- Two of these hold the 40 lithium cells of a rescue buoy's battery, one near each end of the cells.
- Cells: 21.2 mm across, 70.2 mm long, 70 g, lying crosswise. Welded strips fix their pitch at 22.4 mm.
- Datum: the top front corner of the box's well, at the clamp plate's underside. The rear wall is 165 mm aft. Both walls lean in by 0.55 degrees downward.
- The floor lies 189 mm down at the front wall and rises aft at 30 degrees. Its corners have R1.5.
- First cell: 15 mm aft, 165.5 mm down. Eight upright columns follow, each further cell row parallel to the floor: six cells high in the front four columns, four in the rear four.
- Two 7 mm leads and several thin wires cross above the cells.
- The clamp plate presses the pack onto the floor. Drops and wave slap.
- Cells may fail hot.
- 2,000 a year.

The holder must space the cells, insulate them, and not feed a fire. Flame-retardant PC-ABS does that, moulded flat as a 3 mm plate.

Its 40 holes are 21.3 mm, so a cell slides in with 0.1 mm of play and is glued. At the strips' pitch, 1.1 mm of plastic is left between neighbours.

The plate's lower edge slopes at 30 degrees and stands on the floor, and its top ends 3 mm under the clamp plate. Over each holder, a strip of firm, flame-retardant silicone sponge, 5 mm thick and 10 mm wide, is stuck to the clamp plate and presses on the holder's top edge. The pack is thus held through the holders' edges, and the clamp plate doesn't press on the cells. A holder just as high as its room wouldn't be pressed: with some 0.3 mm of moulding tolerance each on holder and box, the pack could be 0.6 mm loose and knock in the waves. On the sloping floor it can also slide forward to the wall, by nearly 1 mm, and so sink by another 0.5 mm. The gap thus lies between 2.4 and 4.1 mm, and even in the widest the strip stays squeezed by 0.9 mm. The front edge starts 2 mm behind the wall's top, since the wall leans in by 1.8 mm at the bottom. Corners of R8 clear the floor's R1.5.

Above the cells, where the pattern has free places, four openings of 17.2 mm let leads and wires through.

The model, in CadQuery:

```python
"""Cell holder. Drawn flat: X aft, Y up, Z through its thickness. The origin lies 78 mm aft of the brief's datum and 21 mm above it. The holder stands on the box's floor, and a strip of sponge under the clamp plate presses on its top edge."""

import math
import cadquery as cq

SHELF = -21
CELL_D = 21.2
CELL_PITCH = 22.4
CELL_SLOPE = 30
FIRST_CELL = (-63, -186.5)
CELL_GROUPS = [*((0, row) for row in range(5, -1, -1)), *((4, row) for row in range(4))]  # ten in series, each of four cells from this column on, in this row
HOLDER = 3
HOLDER_RIM = 13
SPONGE_GAP = 3  # from the top edge to the clamp plate, for a strip of silicone sponge 5 mm thick


def cell_at(column, row):
    """The middle of a cell. The cells lie across the box, close-packed on its floor, which rises aft at CELL_SLOPE."""
    slope = math.radians(CELL_SLOPE)
    return FIRST_CELL[0] + column * CELL_PITCH * math.cos(slope), FIRST_CELL[1] + (column * math.sin(slope) + row) * CELL_PITCH


def group_cells(column, row):
    return [cell_at(column + k, row) for k in range(4)]


CELLS = [cell for group in CELL_GROUPS for cell in group_cells(*group)]
PACK_FRONT, PACK_REAR = FIRST_CELL[0] - HOLDER_RIM, cell_at(7, 0)[0] + HOLDER_RIM


def well_floor(u):
    slope = math.radians(CELL_SLOPE)
    return FIRST_CELL[1] + (u - FIRST_CELL[0]) * math.tan(slope) - HOLDER_RIM / math.cos(slope)


ends = (PACK_FRONT, PACK_REAR)
holder = (
    cq.Workplane("XY")
    .polyline([*((u, well_floor(u)) for u in ends), *((u, SHELF - SPONGE_GAP) for u in ends[::-1])])
    .close()
    .extrude(HOLDER)
    .edges("|Z")
    .fillet(8)
    .faces(">Z")
    .workplane(origin=(0, 0, 0))
    .pushPoints(CELLS)
    .hole(CELL_D + 0.1)
    .pushPoints([cell_at(0, 6), cell_at(1, 6), cell_at(4, 4), cell_at(5, 4)])  # ways for the leads
    .hole(CELL_D - 4)
)

result = holder
```
